Inside each plastic hull of a survey boat, an 8 mm metal plate carries the steering swivel. It lies level between two upright ASA bulkheads, its ends 2 mm short of their faces, and we need the block that joins plate and bulkhead, one at each end.

Zero is the plate's underside, at the bulkhead's face and on the hull's centreline. Two M6 screws come down through the plate, 10 mm from the bulkhead's face and 38 mm either side of the centreline. They reach 11 mm below the plate. The plate is 100 mm wide. The bulkhead offers a flat face down to 40 mm below the plate.

A wave pushes the plate's end up with 500 N through this block. When the hull rolls, one screw pulls with about 360 N. The hull is closed but its bilge can be wet with salt water. The plate is taken off for repairs. 40 a year.

The bulkhead is ASA, so a block of ASA can be cemented to it and moves with it when it warms. It is a plain milled bar, 20 x 20 mm and 104 mm long.

Its side gives 20 x 104 = 2,080 mm² of joint. The wave's 500 N shears that at only 0.24 MPa. It acts about 10 mm out from the bulkhead's face, so it also pulls at the joint's edge with 500 x 10 / (104 x 20² / 6) = 0.72 MPa. A sound cemented joint in ASA bears several MPa, which leaves room for an imperfect one.

Threads cut in ASA would wear out as the plate comes off and on. Each screw therefore gets a heat-set stainless insert, in an 8 mm hole with 6 mm of plastic on either side. The holes are 14 mm deep for inserts of 12, so displaced plastic has somewhere to go and the M6 screws, 11 mm in, don't reach the bottom. They stay blind, with 6 mm left under them.

The part in FreeCAD (millimetres):

```python
"""Cleat."""

import FreeCAD as App
import Part
from FreeCAD import Vector

CLEAT_SIZE, CLEAT_INSERTS = (20, 104, 20), [(0, -38), (0, 38)]
CLEAT_INSERT_D = 8
CLEAT_HOLE_L = 14


def at(spots, z):
    return [Vector(x, y, z) for x, y in spots]


def holes(d, deep, places):
    """Holes that run down the z of each place."""
    return [Part.makeCylinder(d / 2, deep, place, Vector(0, 0, -1)) for place in places]


def make_cleat():
    """Cemented along the top of a bulkhead; the backing plate is bolted down on its inserts.

    z = 0 is the plate's underside; x = 0 runs through the screws, 10 from the bulkhead's face.
    """
    length, width, height = CLEAT_SIZE
    cleat = Part.makeBox(length, width, height, Vector(-length / 2, -width / 2, -height))
    return cleat.cut(holes(CLEAT_INSERT_D, CLEAT_HOLE_L, at(CLEAT_INSERTS, 0)))


result = make_cleat()
Part.show(result)
```
